In an air-driven running robot, 4 mm braided polymer cords pull the thighs. Each cord changes direction where it leaves the pelvis, and this part leads it round the corner.

- Seat: a 16.2 mm hole through a printed nylon ear 10 mm thick. On one side of the ear there is a clear recess of 20 mm diameter.
- The cord carries up to 2,520 N. It can slant about 50 degrees from the hole's axis on the recess's side and 30 on the other at once, and then presses the guide with 3.2 kN.
- The cord slides with every stride, dry and indoors, and must not be cut or frayed.
- The side load must not push the guide through the ear.
- A worn guide must be replaceable without harm to the nylon.
- Ten are needed a year.

The cord must meet no edge at any slant, so the bore is a bell at both ends: a 7 mm throat whose wall curves with a 7 mm radius. Over a length of 12 mm that curve supports the cord up to about 55 degrees from the axis. Lips of 1.5 mm radius follow, in case it goes further.

Outside, a 16 mm body leaves 0.1 mm all round for glue, which softens when warmed so that the guide can be pushed out. A 19 × 2 mm flange rests on the ear and sets the depth. The body bears on the nylon over 10 mm: 3,200 / (16 × 10) = 20 MPa.

Every surface is round, so it is turned from aluminium bar, the second bell with the part held on its seat. Bare aluminium would wear under a sliding cord. The throat is therefore polished and hard-anodised.

The model, in CadQuery:

```python
"""Tendon guide. A polished, hard-anodised fairlead with a bell mouth at each end. It is glued in, and pushed out warm when worn."""

import math
import cadquery as cq

GUIDE_D = 16
GUIDE_L = 12
GUIDE_FLANGE_D = 19
GUIDE_FLANGE_T = 2
GUIDE_BORE = 7
GUIDE_BEND = 7
GUIDE_LIP = 1.5
GUIDE_SEAT_FROM = GUIDE_FLANGE_T - GUIDE_L / 2


def guide_section():
    end, bend_x = GUIDE_L / 2, GUIDE_BORE / 2 + GUIDE_BEND
    # centre of the lip's arc, and the point where it runs into the bend
    lip_z = end - GUIDE_LIP
    lip_x = bend_x - math.sqrt((GUIDE_BEND - GUIDE_LIP) ** 2 - lip_z ** 2)
    ratio = GUIDE_BEND / (GUIDE_BEND - GUIDE_LIP)
    mouth, mouth_z = bend_x - (bend_x - lip_x) * ratio, lip_z * ratio
    return (
        cq.Workplane("XZ")
        .moveTo(mouth, mouth_z)
        .threePointArc((GUIDE_BORE / 2, 0), (mouth, -mouth_z))
        .tangentArcPoint((lip_x, -end), relative=False)
        .lineTo(GUIDE_FLANGE_D / 2, -end)
        .lineTo(GUIDE_FLANGE_D / 2, GUIDE_SEAT_FROM)
        .lineTo(GUIDE_D / 2, GUIDE_SEAT_FROM)
        .lineTo(GUIDE_D / 2, end)
        .lineTo(lip_x, end)
        .tangentArcPoint((mouth, mouth_z), relative=False)
        .close()
    )


guide = guide_section().revolve(360, (0, 0, 0), (0, 1, 0))

result = guide
```
